The card lid of a freezer box, a top with skirts at the front and both sides, needs an orange outer skin. Its front corners are bound by stays, kraft tape 19 mm wide and 0.05 mm thick that is pressed into the card. Seen from the program's origin, on the finished top surface midway between the side skirts, the bare skirts' outer faces are 66.865 mm out and their edges 25.88 mm down; the card is 0.8 mm thick. The top ends 65.005 mm to the rear and the side skirts at 66.005 mm. The base slides inside, with side faces at 65.665 mm, and the rack bay outside is 135 mm wide. The side skirts are folded 2° past square, so that their free rear ends rub on the base and hold the shut lid. A hinge strip is glued on the rear of the top, and a second hinge ply needs bare card under it. The skin sees frost, -196 °C, dry heat up to 121 °C and 70% ethanol, at 200,000 a year.

Every free edge of the skirts rubs or gets wet, so the skin turns in over five of them: three lower edges and the two rear ends. Thin card of 0.1 mm on 0.02 mm of glue leaves 0.28 mm between each side skirt, drawn square, and the base, and makes the lid 133.97 mm wide. At the free rear ends the 2° would bring the lower edge in by 0.9 mm, so there the skin closes that gap and rubs, as it should.

It is coated, die-cut flat and folded. The turn-ins are about 13 mm deep, with a mitre where two meet. Round the rear ends the skin forms a smooth nose that leads the skirt past the rim.

At the front corners, laps from the front skirt run round on to the sides and stop 1.34 mm behind the rounding. There they butt against the side's skin with a 0.06 mm gap, because an overlap would widen the lid. Laps so short only cover the corners; the stays under them hold. The top's underside stays bare for the second hinge ply, and the rear edge of the top has no turn-in.

The model, in CadQuery:

```python
"""Lid wrap. Lies on its top, as it is folded."""

import math

import cadquery as cq

BOARD = 0.8  # white-lined chipboard of base and lid: the thickest that leaves the vials their width and the lid its play
PAPER = 0.1  # wraps, hinge strip and the cloth of the inner hinge
STRIP = 0.25  # solid divider card, grain upright: the thickest that leaves ten standard cells in a row
GLUE = 0.02  # under all paper
SKIN = PAPER + GLUE
CELLS = 10
CELL = 12.7  # standard cryovial hole, clear between strips and from a strip to the turn-in
PITCH = CELL + STRIP
CORNER = 0.5  # radius of the upright corners
HEEL = 1.0  # inside radius of a wrap round the floor or top; it bridges the board's fold as it would an open score
FOOT = PAPER + HEEL  # where that radius ends
TUCK = 0.15  # inside radius of the paper over a cut edge of board
TURN_IN = 13
MARGIN = 0.1  # between a lap or stay and the folds above and below it
MITRE = 0.06  # each wall of a wrap ends so far short of the corner's diagonal
LAP_TAPER = 2  # a lap's foot rises so much toward its end
INSIDE = CELLS * PITCH - STRIP  # between the turn-ins
BASE_HALF = INSIDE / 2 + SKIN + BOARD  # to the outside of the board
SKIRT = 26
SIDE_PLAY, FRONT_PLAY = 0.4, 0.3  # from the base's wall to a side skirt's board, and from the laps on the base's front to the front skirt
TAIL = 1  # the side skirts run on so far behind the top, and meet the base's rim at the hinge first, like scissors
LID_HALF = BASE_HALF + SKIN + SIDE_PLAY + BOARD  # to the outside of the board
LID_X = SIDE_PLAY - FRONT_PLAY - 2 * SKIN
SEAM = 1.4  # behind the corner's radius; the front's lap ends there on the stay, and doesn't run on under the side's paper
HINGE_X = BASE_HALF + GLUE  # the lid turns about the rear outer edge of the rim
SPINE = 0.7  # radius of the hinge strip over the lid's rear edge
LID_REAR = HINGE_X - SPINE - LID_X  # where the lid's top ends
SKIRT_REAR = LID_REAR + TAIL


class Tray:
    """Sizes of a square tray that lies on its floor or top."""

    def __init__(self, half, board, height):
        self.half, self.board, self.height = half, board, height
        self.knee = SKIN + 2 * board  # where the board's fold ends
        self.flat = half + GLUE - HEEL  # where the wrap's heel begins
        self.end = half - CORNER  # where an upright corner begins
        self.head = height - PAPER - TUCK  # where the wrap turns over the rim


LID = Tray(LID_HALF, BOARD, SKIRT)
LAP_FOOT = FOOT + MARGIN
LID_LAP = ((CORNER + GLUE, 90), SEAM - MITRE)
NOSE_RUNS = ((BOARD / 2 + GLUE, 180), TURN_IN - BOARD / 2 - SKIN)


def spoke(heading, length):
    """Vector to the right of a heading in degrees."""
    angle = math.radians(heading)
    return cq.Vector(length * math.sin(angle), -length * math.cos(angle))


def folded(plane, start, heading, runs, thickness=PAPER):
    """Section of a folded sheet, along its left face. A run is a length, or a fold (radius, degrees to the left)."""
    at = cq.Vector(*start)
    section = plane.moveTo(at.x, at.y)
    back = []  # the right face: middle of each fold, and where each run begins
    for run in runs:
        begin = at + spoke(heading, thickness)
        if isinstance(run, tuple):
            radius, turn = run
            centre = at - spoke(heading, radius)
            middle = heading + turn / 2
            heading += turn
            at = centre + spoke(heading, radius)
            section = section.threePointArc(centre + spoke(middle, radius), at)
            back.append((centre + spoke(middle, radius + thickness), begin))
        else:
            at = at + spoke(heading + 90, run)
            section = section.lineTo(at.x, at.y)
            back.append((None, begin))
    at = at + spoke(heading, thickness)
    section = section.lineTo(at.x, at.y)
    for middle, begin in reversed(back):
        if middle is None:
            section = section.lineTo(begin.x, begin.y)
        else:
            section = section.threePointArc(middle, begin)
    return section.close()


def wall_runs(tray):
    """A wall of a wrap, tight on its board: round the heel, up, across the cut edge and down inside."""
    return (HEEL, 90), tray.head - FOOT, (TUCK, 90), tray.board + 2 * GLUE - 2 * TUCK, (TUCK, 90), TURN_IN - PAPER - TUCK


def wall_section(tray):
    """Section of a wall on the +x side."""
    return folded(cq.Workplane("XZ"), (tray.flat, PAPER), 0, wall_runs(tray))


def notch(tray, seam):
    """Points (y, z) round what a wall of a wrap leaves free for a lap."""
    out, top = tray.half + tray.board, tray.head - MARGIN / 2
    return [(out, FOOT), (out, top), (tray.end - seam, top), (tray.end - seam, FOOT + LAP_TAPER), (tray.end, FOOT)]


def wrap_wall(tray, seam=0):
    """The +y half of a wall on the +x side. Its heel and its rim are mitred, and close the corner under and over the lap."""
    out = tray.half + tray.board
    room = (
        cq.Workplane("YZ", origin=(tray.half, 0, 0))
        .polyline(notch(tray, seam))
        .close()
        .extrude(tray.board / 2, both=True)
    )
    mitre = (
        cq.Workplane("XY")
        .polyline([(MITRE, 0), (out + MITRE, -out), (out + MITRE, out)])
        .close()
        .extrude(2 * tray.height, both=True)
    )
    return wall_section(tray).extrude(-out).intersect(mitre).cut(room)


def wrap_lap(tray, runs):
    """The lap at the +y end of a wall on the +x side."""
    tip = tray.end - runs[-1]
    taper = (
        cq.Workplane("XZ")
        .polyline([(tip, LAP_FOOT), (tray.end, LAP_FOOT), (tip, LAP_FOOT + LAP_TAPER)])
        .close()
        .extrude(-2 * tray.half)
    )
    return (
        folded(cq.Workplane("XY", origin=(0, 0, LAP_FOOT)), (tray.half + GLUE, tray.end), 90, runs)
        .extrude(tray.head - MARGIN - LAP_FOOT)
        .cut(taper)
    )


# round a skirt's rear end; it leads the skirt down past the rim
nose = (
    folded(cq.Workplane("XY", origin=(0, 0, LID.knee)), (SKIRT_REAR, -LID_HALF - GLUE), 0, NOSE_RUNS)
    .extrude(LID.head - MARGIN - LID.knee)
    .mirror("XZ")
)

# side skirt
side = (
    wrap_wall(LID, seam=SEAM)
    .union(wall_section(LID).extrude(SKIRT_REAR))
    .rotate((0, 0, 0), (0, 0, 1), 90)
)

# the mitre between the two turn-ins of a skirt
turn_in_mitre = (
    cq.Workplane("XZ", origin=(SKIRT_REAR, 0, LID.head))
    .transformed(rotate=(0, 0, 45))
    .rect(4 * TURN_IN, 2 * MARGIN)
    .extrude(LID_HALF - BOARD, both=True)
)

# front skirt
front = wrap_wall(LID).union(wrap_lap(LID, LID_LAP)).mirror("YZ")

# one half of the wrap, then both; no rear skirt
wrap = (
    cq.Workplane("XY")
    .box(LID.flat + LID_REAR, LID.flat, PAPER, centered=False)
    .translate((-LID.flat, 0, 0))
    .union(side)
    .union(nose)
    .cut(turn_in_mitre)
    .union(front)
    .mirror("XZ", union=True)
)

result = wrap
```
